A flat cable, 4.6 x 1.3 mm, feeds the gripping fingers of a telescopic arm. It runs from the fixed stage round a roller in the middle stage to the tip. Design that roller; 400 a year. It turns on a fixed, ground steel pin of 8 mm diameter, in a window 38 mm long and 8.4 mm wide in the middle plate. From the pin's axis, the cable's centre arrives 15 mm out on the fixed side, and the fixed plate's surface is 18 mm out. The cable is kept taut by a light spring only and moves past at 250 mm/s. Nobody will oil it.

The load is a few newtons, and at 250 mm/s the roller turns at 160 rpm, so its bore slides at under 70 mm/s. Acetal runs dry on ground steel at that speed, and a ball bearing would be wasted. It is turned from rod in one piece.

The groove's floor is 28.6 mm across, which puts the cable's centre 15 mm out, in line with its arrival. The groove is 5 mm wide, 0.2 mm clear on each side of the cable. The rims are 32 mm across: they stand 0.4 mm above the cable, so it can't climb out, and keep 2 mm from the fixed plate. At 8 mm wide, the roller is guided by the window's edges and needs no washers. The bore is 8.1 mm.

The model, in CadQuery:

```python
"""Cable sheave."""

import cadquery as cq

SHEAVE_T = 8
SHEAVE_PIN = 8
CABLE_SHEAVE_D = 30
FLAT_CABLE = (4.6, 1.3)

h, g, rim, floor = SHEAVE_T / 2, FLAT_CABLE[0] / 2 + 0.2, CABLE_SHEAVE_D + 2, CABLE_SHEAVE_D - FLAT_CABLE[1] - 0.1

groove = cq.Workplane("XY").circle(rim / 2 + 1).circle(floor / 2).extrude(g, both=True)

result = (
    cq.Workplane("XY")
    .circle(rim / 2)
    .circle((SHEAVE_PIN + 0.1) / 2)
    .extrude(h, both=True)
    .cut(groove)
)
```
